Background: a drone arm made of carbon tube folds down at a pin and is locked straight by a ring nut. This part joins the tube to the pin.

Requirements, from the joint face and the tube's axis:
- The tube, 26 mm outside and 23 mm inside, starts 7 mm ahead. A 2 mm pin through its side, 25 mm from its end, fixes its angle.
- The nut's shoulder bears 7 mm ahead, outside a 26.4 mm bore, with 600 N. The nut is 30.4 mm inside.
- The hinge pin is 4 mm, 6 mm behind and 9.5 mm below.
- The fixed half has a fork 11 mm wide, its floor 11 mm behind the face. Each side needs 1.2 mm for washers. The fold must stop at 90 degrees.
- Two 3.5 mm leads and one 2 mm lead pass through, and need room for a loose turn of 7.2 mm radius inside the tube. At the joint face a silicone grommet, made for an 11 mm hole, keeps them off the metal.
- Lift is 106 N, 242.5 mm ahead.
- Make 800 a year for outdoor use.

I turn this from 7075-T6 bar and, in the same clamping, mill the tongue and the joint face around it, so the joint face and the spigot run true to each other.

A 30 mm flange, 7 mm thick, fills the space between joint face and nut. Ahead of it a 22.9 mm spigot runs 30 mm into the tube, with 0.05 mm a side for adhesive. Its 18 mm bore leaves room for the leads' loose turn. At the flange the spigot carries 25 N m on 729 mm³, 34 MPa. The bore narrows to 11 mm at the joint face, to hold the grommet.

The tongue is 8.6 mm wide, which leaves the washers their 1.2 mm. Its underside lies 5 mm below the pin's centre, so at 90 degrees it lands on the fork's floor. The pin's hole is 4.1 mm, for free turning. That hole and the tube's pin hole are cut in one set-up, because together they set the rotor upright. The anodising covers the bores too, to keep metal and carbon apart.

CAD program (FreeCAD, mm):

```python
"""Hinge knuckle. The folding half: a spigot for the tube, a flange for the collar and a tongue for the pin."""

import math
import FreeCAD as App
import Part
from FreeCAD import Vector

DOWEL_HOLE = 2.05
WAVE_GAP = 0.7
EDGE = 0.3  # lead-in chamfers
TUBE_D, TUBE_BORE = 26, 23
GLUE_GAP = 0.1
WIRE_BORE = 11
LOCK_D = 32
FACE_D, FLANGE_L = 30, 7  # the faces that the collar clamps, and the knuckle's flange
PIN_D = 4
PIN_X = -6
PIN_Z = -9.5
PIN_PLAY = 0.1
FORK_W = WIRE_BORE
FORK_DEPTH = 11
TONGUE_R = 4.4
WASHER_T = 0.5
TONGUE_W = FORK_W - 2 * (WASHER_T + WAVE_GAP)
SPIGOT_L, SPIGOT_BORE, KNUCKLE_FLOOR, SPIGOT_DOWEL = 30, 18, 5, 25
TO_X = Vector(1, 0, 0)
TO_Y = Vector(0, 1, 0)


def half_section(points):
    corners = [Vector(x, 0, r) for x, r in points]
    return Part.Face(Part.makePolygon(corners + corners[:1]))


def drill_point(diameter, angle=140):
    return diameter / 2 / math.tan(math.radians(angle / 2))


SPIGOT_R = (TUBE_BORE - GLUE_GAP) / 2
KNUCKLE_OUTSIDE = [(0, FACE_D / 2), (FLANGE_L - EDGE, FACE_D / 2), (FLANGE_L, FACE_D / 2 - EDGE), (FLANGE_L, SPIGOT_R),
                   (FLANGE_L + SPIGOT_L - 0.5, SPIGOT_R), (FLANGE_L + SPIGOT_L, SPIGOT_R - 0.5)]
TONGUE_Z = PIN_Z + TONGUE_R - FORK_DEPTH - PIN_X  # so low that the tongue's underside lands on the fork's floor at the end of the fold

bore = [(FLANGE_L + SPIGOT_L, SPIGOT_BORE / 2), (KNUCKLE_FLOOR, SPIGOT_BORE / 2),
        (KNUCKLE_FLOOR - drill_point(SPIGOT_BORE - WIRE_BORE), WIRE_BORE / 2), (0, WIRE_BORE / 2)]
knuckle = half_section(KNUCKLE_OUTSIDE + bore).revolve(Vector(0, 0, 0), TO_X, 360)

side = -TONGUE_W / 2
top = Vector(PIN_X, side, TONGUE_Z + TONGUE_R)
tip = Vector(PIN_X - TONGUE_R, side, TONGUE_Z)
bottom = Vector(PIN_X, side, TONGUE_Z - TONGUE_R)
root = Part.makePolygon([bottom, Vector(1, side, TONGUE_Z - TONGUE_R), Vector(1, side, TONGUE_Z + TONGUE_R), top])
outline = Part.Wire([Part.Arc(top, tip, bottom).toShape()] + root.Edges)
tongue = Part.Face(outline).extrude(TO_Y * TONGUE_W)
pin_hole = Part.makeCylinder((PIN_D + PIN_PLAY) / 2, TONGUE_W + 2, Vector(PIN_X, side - 1, PIN_Z), TO_Y)
knuckle = knuckle.fuse(tongue.cut(pin_hole)).removeSplitter()

ring_start = Vector(2 * PIN_X, 0, 0)
ring = Part.makeCylinder(LOCK_D / 2, -2 * PIN_X, ring_start, TO_X).cut(
    Part.makeCylinder(FACE_D / 2, -2 * PIN_X, ring_start, TO_X))
knuckle = knuckle.cut(ring)

dowel_hole = Part.makeCylinder(DOWEL_HOLE / 2, TUBE_D, Vector(FLANGE_L + SPIGOT_DOWEL, 0, 0), TO_Y)
knuckle = knuckle.cut(dowel_hole)

result = knuckle.removeSplitter()
Part.show(result)
```
